We need the piece that joins a router's vacuum deck to its welded steel base. It sits on a cross tube 50 mm wide that runs from x = -715 to 715. Take the tube's centre line as y = 0 and its top as z = 0.

- The deck's flat underside lies at z = 10.
- M6 x 20 screws come up from below into 12 mm thick deck floors, at y = 40 and x = ±72, ±98, ±242, ±268, ±412, ±438, ±582 and ±608. A key must reach them past the tube.
- Deck and sheet put about 0.7 kN on each support line.
- All support lines must end in one plane, although welding distorts the base.

The machine shakes as it cuts and stands in dry workshop dust. Four per machine, 200 a year.

The screws stand 15 mm clear of the tube's face, so the piece has to be a ledge. I use S235 flat bar, which welds straight to the tube. It is 70 wide: 40 lies on the tube and 30 overhangs, with the screw line in the middle of the overhang. An M6 head of 10 mm then has 10 mm of air to the tube.

Strength is no issue. Even with all 0.7 kN on the screw line, 700 x 15 / (1430 x 10² / 6) gives 0.4 MPa.

Flatness is the real task. The bar is sawn to 1430 and welded on with spare thickness, then faced to 10 mm on the finished frame, so welding distortion is cut away. The sixteen holes are drilled after that too. They are 7 mm for M6, which leaves 0.5 mm all round for the spread between frame and deck.

The model, in CadQuery:

```python
"""Deck tab. Here y = 0 is the screw line; the tube's centre line lies at y = -40."""

import cadquery as cq


def both(half, middle=0):
    """Two values, one to each side of a middle."""
    return (middle - half, middle + half)


def row(count, pitch, middle=0):
    """Evenly spaced values about a middle."""
    return tuple(middle + (k - (count - 1) / 2) * pitch for k in range(count))


PLANKS = 9
PLANK_W = 170
PLANK_X = row(PLANKS, PLANK_W)
PLANK_BOSS_X = 72
FRAME_X = 715
TAB_W = 70
TAB_T = 10
DECK_HOLE = 7
DECK_SCREW_X = tuple(x for middle in PLANK_X for x in both(PLANK_BOSS_X, middle))


result = (
    cq.Workplane("XY")
    .box(2 * FRAME_X, TAB_W, TAB_T, centered=(True, False, False))
    .translate((0, 15 - TAB_W, 0))
    .faces(">Z")
    .workplane(origin=(0, 0, TAB_T))
    .pushPoints([(x, 0) for x in DECK_SCREW_X[1:-1]])
    .hole(DECK_HOLE)
)
```
